The spring balancer of a large robot swings in a can between two walls, on one pin at each side. Each pin passes from outside through a 45 mm bore in a boss 64 mm long, crosses a gap of about 0.5 mm, and enters a bronze bush in the can with a 45.0 mm bore, 28 mm long. The boss's outer face is at least 90 mm across and has four M8 threads on a 70 mm circle. The springs pull with 18 kN at the least, when the arm is upright, and with up to 30.7 kN, shared equally by the two pins, while the can rocks slowly through about 30°. The bush must be greased from outside, and the pin must come out for service. With two to a robot, 6,000 a year are needed.

Each pin carries 30.7 / 2 = 15.4 kN. The load acts in the middle of the bush, some 14.5 mm beyond the boss, and bends the pin with 15,400 x 14.5 = 223,000 N mm: 223,000 / 8,900 = 25 MPa. The bush sees 15,400 / (45 x 27.5) = 12 MPa, which suits slow greased bronze.

The shank is 44.94 mm across. That leaves 0.06 mm to run in the bush, and lets the pin be drawn out of the boss by hand once the springs' pull is off it. No pose of the arm does that: even upright, each pin carries 18 / 2 = 9 kN. Before a pin is drawn, the arm must be locked upright and the can held by a fixture that takes the whole 18 kN, or the can leaps toward the arm as the pin leaves it. The shank is 92 mm long, through the boss and 28 mm beyond.

A 90 mm head, 14 mm thick, takes four M8 screws in counterbores. They keep the pin from turning, so all motion stays in the bush. Grease goes in through an M8 port in the head, along the axis and out of a 4 mm cross hole, 75 mm below the head and inside the bush. The pin is turned from 42CrMo4, drilled and blackened.

The part in FreeCAD (millimetres):

```python
"""Pivot pin."""

import FreeCAD as App
import Part
from FreeCAD import Vector
from math import cos, radians, sin


def polar(r, angle):
    return r * cos(radians(angle)), r * sin(radians(angle))


def circle_of(count, across):
    return [polar(across / 2, 180 / count + k * 360 / count) for k in range(count)]


lead = 1
grease_d = 8
grease_drill = 6.8
pivot_d = 45
pivot_grip = 64
pin_screws = circle_of(4, 70)
pin_head_d = 90
pin_head_t = 14


def grease_way(d, z):
    """Down a pin's axis, and out into its bush at z."""
    r = grease_drill / 2
    point = 0.3 * grease_drill
    end = pin_head_t - 92
    return [
        Part.makeCylinder(grease_d / 2, 12 + 1, Vector(0, 0, pin_head_t - 12)),
        Part.makeCylinder(r, 92, Vector(0, 0, end)),
        Part.makeCone(0, r, point, Vector(0, 0, end - point)),
        Part.makeCylinder(4 / 2, d / 2 + 1, Vector(0, 0, z), Vector(0, 1, 0)),
    ]


pivot_grease = grease_way(pivot_d, -pivot_grip - 11)

# The shank, with a lead-in at its free end
shank_l = pivot_grip + 28
shank = Part.makeCylinder((pivot_d - 0.06) / 2, shank_l, Vector(0, 0, -shank_l))
shank = shank.makeChamfer(lead, [e for e in shank.Edges if e.CenterOfMass.z < -shank_l + 0.01])

# The head, with both rims broken
head = Part.makeCylinder(pin_head_d / 2, pin_head_t)
head = head.makeChamfer(lead, [e for e in head.Edges if isinstance(e.Curve, Part.Circle)])

pivot_pin = shank.fuse(head).removeSplitter()

# Counterbored screw holes through the head
for x, y in pin_screws:
    pivot_pin = pivot_pin.cut(Part.makeCylinder(9 / 2, pin_head_t + 2, Vector(x, y, -1)))
    pivot_pin = pivot_pin.cut(Part.makeCylinder(15 / 2, 8 + 1, Vector(x, y, pin_head_t - 8)))

for tool in pivot_grease:
    pivot_pin = pivot_pin.cut(tool)

result = pivot_pin.removeSplitter()
Part.show(result)
```
